- Dead weight that keeps a small floor robot's front caster on the ground when the container at the back is full.
- Datum: the drive axle, x positive ahead; y from the robot's middle; z from the seat.
- It must add at least 2.3 N at the caster, which touches the floor 126 mm ahead of the axle.
- Seat: flat, with two cored holes at x 118, y ±30, for 2.9 x 22 mm thread-forming screws that need 5 to 7 mm of engagement.
- Room: x from 106.2 to 128.7, y ±67, z up to 22.
- It must not shift when the packed robot drops 0.8 m.
- Damp indoor air, near a water tank.
- Cheapest way wins. 50,000 a year.

Adding 2.3 N at the caster takes 2.3 x 126/(9.81 x 118) = 0.25 kg centred on the screws. Steel does that in the space without lead or a casting tool.

I use bright flat bar of 19.05 x 15.875 mm, a stock inch size, so only sawing and drilling remain. At 120 mm long it weighs 0.28 kg and adds 2.6 N. Across the room it leaves 1.2 mm in front and 2.3 mm behind, and its ends are 7 mm clear.

Two 3.4 mm holes, 60 mm apart, pass the 2.9 mm screws with enough play for a drilling jig. Through 15.9 mm of steel the 22 mm screws reach 6.1 mm into the plastic.

The bar lies flat on its seat, so in a fall onto the base the seat carries it and not the screws. Other directions need the drop test. Zinc plating keeps off rust.

CAD program (build123d, mm):

```python
"""Counterweight. Its origin is the middle of its underside."""

from build123d import *

SIDES = (-1, 1)  # left, right
DRAFT = 1
WEIGHT = (19.05, 120, 15.875)
WEIGHT_SCREW_Y = 30
WEIGHT_HOLE = 3.4


def rect(x0, x1, y0, y1, radius=0):
    with BuildSketch() as sketch:
        with Locations(((x0 + x1) / 2, (y0 + y1) / 2)):
            if radius:
                RectangleRounded(abs(x1 - x0), abs(y1 - y0), radius)
            else:
                Rectangle(abs(x1 - x0), abs(y1 - y0))
    return sketch.sketch


def around(at, length, width, radius=0):
    return rect(at[0] - length / 2, at[0] + length / 2, at[1] - width / 2, at[1] + width / 2, radius)


def disc(at, d):
    with BuildSketch() as sketch:
        with Locations(tuple(at)):
            Circle(d / 2)
    return sketch.sketch


def prism(sketch, z0, z1, draft=DRAFT, edge=0):
    """The sketch at z0, drawn to z1 and narrowing by the draft; edge is the radius round its far end."""
    base = Plane((0, 0, z0), z_dir=(0, 0, 1 if z1 > z0 else -1))
    solid = Solid.extrude(Pos(0, 0, z0) * sketch.face(), (0, 0, z1 - z0))
    if draft:
        solid = solid.draft([f for f in solid.faces() if abs(f.normal_at().Z) < 0.5], base, draft)
    return solid.fillet(edge, solid.edges().filter_by(level(z1))) if edge else solid


def pad(sketches, z0, z1, draft=DRAFT, mode=Mode.ADD, edge=0):
    add([prism(s, z0, z1, draft, edge) for s in (sketches if isinstance(sketches, list) else [sketches])], mode=mode)


def pocket(sketches, z0, z1, draft=DRAFT, edge=0):
    pad(sketches, z0, z1, draft, Mode.SUBTRACT, edge)


def level(z):
    """Picks the edges that lie at a height."""
    return lambda edge: all(abs((edge @ t).Z - z) < 1e-4 for t in (0, 0.5, 1))


def holes(places, d, z0, z1, draft=0):
    pocket([disc(p, d) for p in places], z0, z1, draft)


def both(*places):
    """Each place and its mirror image on the other side of the robot."""
    return [(x, s * y) for x, y in places for s in SIDES]


O = (0, 0)

with BuildPart() as bar:
    pad(around(O, *WEIGHT[:2]), 0, WEIGHT[2], 0)
    holes(both((0, WEIGHT_SCREW_Y)), WEIGHT_HOLE, 0, WEIGHT[2])

result = bar.part
```
